Could you draw the port pusher propeller for our drone? It cruises at 130 km/h with two motors sharing 2 kW. Each motor is happiest at 5,500 rpm, is rated at 3 N m and peaks at 5. This one turns anticlockwise seen from ahead and pushes the aircraft forward.

Datum: the motor's flat face, 44 mm across, with a 10 mm pilot on the axis and four M4 threads on a 30 mm circle. A clamp plate of 44 mm goes on the far side, and the screws pass through both. The axis is 448 mm above the ground, and the tips have to clear 100 mm of grass. Nothing else is within reach of the blades.

It runs in rain and sun and will meet the odd grass stalk. We need 60 of this hand a year.

Speed and revs set the pitch. At 5,500 rpm, 17 inches (432 mm) advances 142 km/h, which leaves 9% slip at 130. The blade angle falls from 25 degrees at 130 mm radius to 13.5 at the tip to hold roughly that pitch.

The diameter is 610 mm, which leaves 143 mm under the tips. They move at 176 m/s, about half the speed of sound.

I carve it from a beech plank on a router, one side after the other, and varnish it. The grain runs along both blades. Even a blade of constant section would see only ½ × 720 × 176² = 11 MPa from spinning, far below what beech bears along the grain, and this one tapers.

The hub is 24 mm thick with flat faces and 50 mm wide, so it covers nearly all of the motor's face and the clamp plate. It has a 10 mm bore and four 4.5 mm holes. The widest part of the blade is also 50 mm, at 130 mm radius; the tip is 16 mm wide and 3 mm thick, sturdy enough for a grass stalk.

The model, in FreeCAD:

```python
"""Anticlockwise pusher propeller. The origin is the middle of the hub and z points forward, so the motor's face lies on z = 12 and the clamp plate on z = -12."""

import math
import FreeCAD as App
import Part
from FreeCAD import Vector

CLEAR = {3: 3.4, 4: 4.5, 5: 5.5, 6: 6.6, 8: 8.4}  # for metric screws
PROP_PILOT = 10
PROP_BOLTS = 30
PUSHER_HUB = 24
PUSHER_D = 610
PUSHER_BLADE = [(0, 50, 29, 0, 4), (12, 47, 28, 1, 3.8), (24, 39, 24, 9, 3.2), (38, 34, 17, 24, 2.5), (58, 37, 12, 30, 2.1), (90, 45, 9.5, 28, 2), (130, 50, 7.5, 25, 2), (185, 44, 6, 20.5, 2), (240, 34, 4.5, 16.5, 2),
                (280, 25, 3.7, 14.5, 2), (PUSHER_D / 2, 16, 3, 13.5, 2)]  # with the section's fullness; 17 inch of pitch gives 130 km/h at 5500 rpm


def sin(degrees):
    return math.sin(math.radians(degrees))


def cos(degrees):
    return math.cos(math.radians(degrees))


def mix(a, b, share):
    return a + (b - a) * share


def ease(share):
    share = min(max(share, 0), 1)
    return share * share * (3 - 2 * share)


def steps(a, b, count):
    return [mix(a, b, k / count) for k in range(count + 1)]


def row_at(rows, at, key=lambda v: v):
    """The row at a station, on curves that pass through the given rows and never overshoot them."""
    places = [key(row[0]) for row in rows]
    k = min(max(sum(place <= key(at) for place in places) - 1, 0), len(rows) - 2)
    length = places[k + 1] - places[k]
    t = (key(at) - places[k]) / length

    def slope(j, i):
        rates = [(rows[m + 1][i] - rows[m][i]) / (places[m + 1] - places[m]) for m in (j - 1, j) if 0 <= m < len(rows) - 1]
        return 2 * rates[0] * rates[-1] / (rates[0] + rates[-1]) if rates[0] * rates[-1] > 0 else 0

    return [mix(rows[k][i], rows[k + 1][i], t * t * (3 - 2 * t)) + length * t * (1 - t) * ((1 - t) * slope(k, i) - t * slope(k + 1, i)) for i in range(1, len(rows[0]))]


def bow(angle, full):
    """A point of the unit superellipse: full is 2 for a circle and 4 for a rounded square."""
    radius = (abs(cos(angle)) ** full + abs(sin(angle)) ** full) ** (-1 / full)
    return radius * cos(angle), radius * sin(angle)


def pusher_section(x, hand):
    chord, thick, angle, full = row_at(PUSHER_BLADE, abs(x))
    lead, foiled = math.copysign(1, x * hand), ease((abs(x) - 15) / 40)  # the side of the leading edge; the hub grows into an aerofoil
    points = [Vector(x, u * chord / 2, v * thick / 2 * (1 + 0.45 * foiled * lead * u) + 0.03 * foiled * chord * (1 - u * u)) for u, v in (bow(a, full) for a in steps(0, 360, 24))]
    turn = App.Rotation(Vector(1, 0, 0), lead * angle)
    points = [turn.multVec(point) for point in points]
    edges = []
    for half in (points[:13], points[12:]):
        curve = Part.BSplineCurve()
        curve.interpolate(Points=half, Parameters=[float(k) for k in range(13)])
        edges.append(curve.toShape())
    return Part.Wire(edges)


hand = 1

sections = [pusher_section(PUSHER_D / 2 * t * (1 + t * t) / 2, hand) for t in steps(-1, 1, 36)]
prop = Part.makeLoft(sections, True, False, False, 8)
prop = prop.common(Part.makeBox(2 * PUSHER_D, PUSHER_D, PUSHER_HUB, Vector(-PUSHER_D, -PUSHER_D / 2, -PUSHER_HUB / 2)))

holes = [Part.makeCylinder(PROP_PILOT / 2, 2 * PUSHER_HUB, Vector(0, 0, -PUSHER_HUB))]
for angle in (45, 135, 225, 315):
    place = Vector(PROP_BOLTS / 2 * cos(angle), PROP_BOLTS / 2 * sin(angle), -PUSHER_HUB)
    holes.append(Part.makeCylinder(CLEAR[4] / 2, 2 * PUSHER_HUB, place))
prop = prop.cut(holes)

result = prop
Part.show(result)
```
